The hand controller of a camera slider has five push switches on its circuit board: one in the middle and four around it in a cross, 11 mm from the centre. Users press them through the front panel, often without looking. Design what their fingers touch and what passes the press on.

The panel's inner face is the datum. The panel is 2.2 thick and has a 6.5 mm round hole over each switch. The board's top lies 13 mm behind the inner face. Keep the last 5.3 mm above the board free over each switch. Elsewhere the part may stand on the board.

There is room for 38 mm along the controller and 50 across it, about the middle switch. The part must return by itself after each press, stay in place without screws and be quick to fit. It works at up to 35 °C, dry. We need 1,500 a year.

One silicone moulding replaces five caps and five springs. The keys stand on a mat, 32 square and 1.2 thick, that lies against the panel's inside. The mat bends under a finger and pushes the key back.

Four legs, 11.8 long on a 24 mm square, reach the board. They hold the mat against the panel, so a press bends the mat near its key and doesn't push the whole part down. Closing the case traps it, without screws.

Each key is 6 across in its 6.5 hole, which leaves 0.25 all round. It stands 1.5 above the panel with a rounded top, so it can be felt. Under each key a plunger, 3.5 across at its tip, ends 5.3 above the board.

The mould parts at the mat's top, with keys on one side and legs and plungers on the other. Those long pins taper 1.5 degrees so that they pull out of the mould.

The model, in CadQuery:

```python
"""Keypad. Five keys on a mat that stands on four legs; z = 0 is the mat's top."""

import cadquery as cq

SHELL_HEIGHT = 22.2
WALL = 2.2
DRAFT = 1.5
PARTING = 7
KEYPAD_X = 13
KEY_PITCH = 11
KEY_D = 6
KEY_PROUD = 1.5
MAT_SIZE, MAT_THICK, MAT_R, MAT_LEG_D, MAT_LEG_PITCH, PLUNGER_D, PLUNGER_LIFT = 32, 1.2, 4, 4, 24, 3.5, 5.3
CEILING = SHELL_HEIGHT - WALL
KEYS = [(KEYPAD_X + x * KEY_PITCH, y * KEY_PITCH) for x, y in ((0, 0), (-1, 0), (1, 0), (0, -1), (0, 1))]


def drafted_pins(places, z, d, height, draft=DRAFT):
    """Cones that are d across at z and widen upward over height."""
    return (
        cq.Workplane("XY", origin=(0, 0, z))
        .pushPoints(places)
        .circle(d / 2)
        .extrude(height, taper=-draft)
    )


keys = [(x - KEYPAD_X, y) for x, y in KEYS]
legs = [(x * MAT_LEG_PITCH / 2, y * MAT_LEG_PITCH / 2) for x in (-1, 1) for y in (-1, 1)]

mat = cq.Workplane("XY").rect(MAT_SIZE, MAT_SIZE).extrude(-MAT_THICK).edges("|Z").fillet(MAT_R)
keypad = (
    mat.union(cq.Workplane("XY").pushPoints(keys).circle(KEY_D / 2).extrude(WALL + KEY_PROUD))
    .faces(">Z")
    .edges()
    .fillet(1)
    .union(drafted_pins(legs, PARTING - CEILING, MAT_LEG_D, CEILING - PARTING))
    .union(drafted_pins(keys, PARTING + PLUNGER_LIFT - CEILING, PLUNGER_D, CEILING - PARTING - PLUNGER_LIFT))
)

result = keypad
```
